A ski on an amphibious boat pivots on this short axle, which stands out of a plastic steering knuckle.

- Datum: kingpin axis; distances outboard along the axle.
- Knuckle: bore 7.95 mm, from −6.5 to its face at 11. An M4 kingpin crosses the bore at 0.
- Ski hub: two bearings 6 × 13 × 5, inner rings 7.4 mm outside, at 12 to 17 and 23 to 28, with a sleeve between them.
- An M6 locknut (ISO 7040), up to 8 mm high, clamps the rings from 28 outward.
- Loads at the ski's runner, 76 mm below the axle and at 20: 80 N aft, 60 N up, or 25 N sideways. A peg on the knuckle, 12.5 mm from the axle's centre and at 12 to 17, takes the turning moment.
- Wet, muddy, rinsed with a hose.
- 20 a year.

The sideways knock has the longest lever: 25 N × 76 mm = 1.9 N m. On the 6 mm journal that bends at 32 × 1,900 / (π × 6³) = 90 MPa, well below the yield of stainless 303, which also resists fresh water and turns freely. In a knock aft the peg's reaction is larger, 80 × 76 / 12.5 = 490 N, but it acts only 2.5 mm from the collar: 1.2 N m.

All steps are coaxial, so one turning does them:

- An 8 mm shank from −5.5 to 11 presses into the knuckle with 0.05 mm interference. A 4.2 mm cross hole lets the kingpin through, which locks the axle against turning and pulling out.
- A collar 7.4 mm across and 1 mm long matches the inner ring, so it holds the hub off the knuckle without touching the bearing's seal.
- The 6 mm journal runs to 37. Its last 10.5 mm is threaded M6. That brings it 1 mm beyond an 8 mm nut, so its 0.6 mm chamfer lies clear of the nut's locking ring. A journal to 36 would only be level with the nut, and its chamfer would leave the last 0.6 mm of the ring without full thread.
- The journal is drawn at 5.98 mm and turned to between 5.97 and 5.99 mm. At 6.00 mm it would have no clearance in the bearings' bores, which measure 5.992 to 6.000 mm, and the hub would not slide on freely.

The part in build123d (millimetres):

```python
"""Stub axle. The kingpin passes through its shank; the outer end is threaded M6."""

from build123d import *

ADD = Mode.ADD
CUT = Mode.SUBTRACT
X = Vector(1, 0, 0)
M4_PIVOT = 4.2
STUB_SHANK = 8
STUB_STEPS = (-5.5, 11, 12, 37)  # ends 1 beyond the locknut
STUB_COLLAR_D = 7.4
STUB_FIT = 5.98  # slides into the bearings' 6 mm bores


def outline(points, radius=0, grow=0):
    with BuildSketch() as sketch:
        Polygon(*points, align=None)
        if grow:
            offset(amount=grow, kind=Kind.INTERSECTION)
        if radius:
            fillet(sketch.vertices(), radius)
    return sketch.sketch


def rounds(places, way, d, length, mode=ADD):
    """Bosses or holes that start at the places and run along way."""
    with Locations(*(Plane(p, z_dir=way) for p in places)):
        Cylinder(d / 2, length, align=(Align.CENTER, Align.CENTER, Align.MIN), mode=mode)


def turned(profile, mode=ADD):
    """Revolves a half section of (radius, z) about z."""
    revolve(Plane.XZ * outline(profile), Axis.Z, mode=mode)


def stepped(steps, start=0, bore=0, edge=0.3):
    """Half section of a shaft from (diameter, end) steps, chamfered at both ends."""
    points, z = [], start
    for d, end in steps:
        points += [(d / 2, z), (d / 2, end)]
        z = end
    (r0, z0), (r1, z1) = points[0], points[-1]
    return [(bore / 2, z0), (r0 - edge, z0), (r0, z0 + edge), *points[1:-1], (r1, z1 - edge), (r1 - edge, z1), (bore / 2, z1)]


STUB_AXLE = stepped([(STUB_SHANK, STUB_STEPS[1]), (STUB_COLLAR_D, STUB_STEPS[2]), (STUB_FIT, STUB_STEPS[3])], start=STUB_STEPS[0], edge=0.6)


def cross_hole(z, d, across):
    rounds([(-across / 2, 0, z)], X, d, across, CUT)


with BuildPart() as part:
    turned(STUB_AXLE)
    cross_hole(0, M4_PIVOT, STUB_SHANK)

result = part.part
```
